Blind shoppers hold this grip for as long as a cart guides them. It covers the cross piece of a U-shaped steel handle, a painted tube of 28.6 mm outside diameter that is straight for 158 mm to either side of its middle. The tube itself senses the hand electrically through the grip, so the layer between them must be thin and even. Users push, pull and lean with up to 300 N, and the grip must neither turn nor creep along the tube. It is wiped daily with cleaner. Two hands side by side need about 250 mm. The cart maker builds 800 a year.

A sleeve pushed on from the end would have to pass the tube's bends and could later creep. So the grip is moulded in TPE straight over the bent handle. But TPE doesn't stick to paint by itself, and with only its shrinkage to hold it on the smooth tube it could still turn or creep, and water could get in at its ends. Before moulding, the tube is therefore coated, over the 308 mm that the grip covers, with a bonding agent that suits both the paint and this TPE. A pull of 300 N along the tube then loads the bond, over some 27,600 mm², with only 0.011 N/mm², and no gap is left for water or for a false reading of the hand.

Its outside diameter is 32 mm, which leaves a layer of 1.7 mm: soft to hold, yet thin enough for the tube to feel a hand. The layer is equally thick all round and along the whole length, so the signal doesn't depend on where the shopper holds.

The grip is 308 mm long, enough for two hands, and stops 4 mm before each bend, so the mould closes on straight round tube. Both ends are rounded by 1 mm, so no sharp lip meets the fingers.

The part in FreeCAD (millimetres):

```python
"""Grip."""

import FreeCAD as App
import Part
from FreeCAD import Vector

HANDLE_D = 28.575
GRIP_D = 32
GRIP_HALF = 154


def make_grip():
    """Moulded over the painted tube, which is first coated with a bonding agent along the grip's whole length."""
    profile = Part.Face(Part.makePolygon([
        Vector(-GRIP_HALF, HANDLE_D / 2, 0),
        Vector(GRIP_HALF, HANDLE_D / 2, 0),
        Vector(GRIP_HALF - 0.2, GRIP_D / 2, 0),
        Vector(0.2 - GRIP_HALF, GRIP_D / 2, 0),
        Vector(-GRIP_HALF, HANDLE_D / 2, 0),
    ]))
    grip = profile.revolve(Vector(0, 0, 0), Vector(1, 0, 0), 360)
    rims = [e for e in grip.Edges if isinstance(e.Curve, Part.Circle) and abs(e.Curve.Radius - GRIP_D / 2) < 0.01]
    return grip.makeFillet(1, rims)


result = make_grip()
Part.show(result)
```
